The laminated core of a 10 kV transformer is insulated from its frame and would float to a high voltage. One conductor must earth it to the upper rear clamp.

- Datum: the clamp's top face for heights, and for depth the gap between two packets of the top yoke, where one 0.3 mm sheet is left out.
- The sheets just behind the gap end 7 mm below the datum, and those further back end lower.
- The clamp's inner face is 34 mm behind the gap. An M5 thread in its top stands 48 mm behind the gap.
- The yoke is stacked by hand, and its clamping bolts then press the sheets together.
- No sheet may be drilled or cut. The conductor may touch the core only inside the gap, so that it doesn't bridge other packets.
- It carries only the small charging current, not fault current.
- Core and clamp vibrate and may shift slightly against each other.
- One per transformer, 600 a year.

Only a small charging current flows, so the gap decides the section. Copper foil 0.3 mm thick takes the place of the missing sheet, and the yoke's own bolts pinch it. No sheet loses any section to a hole.

The foil is 30 mm wide and reaches 60 mm down between the sheets, which gives 1,800 mm² of contact.

From the gap it rises to 16 mm above the clamp, runs back and comes down onto the clamp's top. The loop passes 23 mm above the nearest sheet edges behind the gap, so it touches the core in one place only. It also leaves slack, and thin foil flexes easily, so a small shift doesn't pull on the joint.

The tail lies flat on the clamp with a 5.5 mm hole for the M5 bolt, 8 mm from its end. The strap is cut flat and bent three times at an inside radius of 3 mm.

The model, in build123d:

```python
"""Core earth strap. Foil, laid between two bared sheets while the top yoke is stacked; the yoke bolts then pinch it.

z = 0 is the clamp's top face. y runs to the rear from the core's middle, so the gap begins at y = 81.
"""

from build123d import *

MID_Z = 542  # middle of the core window and of the coils
PACKETS = [(120, 72), (115, 77), (110, 81), (100, 88), (90, 93), (75, 99), (60, 105)]
CORE_Y = PACKETS[-1][1]
WINDOW_H = 656
WINDOW_TOP = MID_Z + WINDOW_H / 2
STRIP_T = 4
TIE_T = 6
STRAP_W = 30
STRAP_T = 0.3
STRAP_RISE = 16
STRAP_BEND = 3
STRAP_Y, STRAP_FROM = PACKETS[2][1], 40  # its end lies 60 deep between two packets of the top yoke, where the clamps press them
STRAP_BOLT_Y, STRAP_END = 129, 8
TUBE_H = 80
CLAMP_IN = CORE_Y + STRIP_T + TIE_T
UPPER_Z = 937
UPPER_TOP = UPPER_Z + TUBE_H / 2
M5_HOLE = 5.5


def bent_bar(points, radius, width, thickness, cover=0):
    """Flat bar along a centre line of (y, z) points; radius is the inside one, and cover a sleeve's wall."""
    with BuildPart() as bar:
        with BuildLine(Plane.YZ) as path:
            FilletPolyline(*points, radius=radius + thickness / 2)
        start, second = (Vector(0, *point) for point in points[:2])
        with BuildSketch(Plane(start, x_dir=(1, 0, 0), z_dir=second - start)):
            Rectangle(width + 2 * cover, thickness + 2 * cover)
        sweep(path=path.wire())
    return bar.part


def strap_path():
    """From the top of the rear clamp, in a loop, down into the yoke."""
    y, foot = STRAP_Y + STRAP_T / 2, STRAP_T / 2
    return [(STRAP_BOLT_Y + STRAP_END, foot), (CLAMP_IN, foot), (CLAMP_IN, STRAP_RISE), (y, STRAP_RISE), (y, WINDOW_TOP + STRAP_FROM - UPPER_TOP)]


with BuildPart() as strap:
    add(bent_bar(strap_path(), STRAP_BEND, STRAP_W, STRAP_T))
    with Locations((0, STRAP_BOLT_Y, 0)):
        Hole(M5_HOLE / 2)

result = strap.part
```
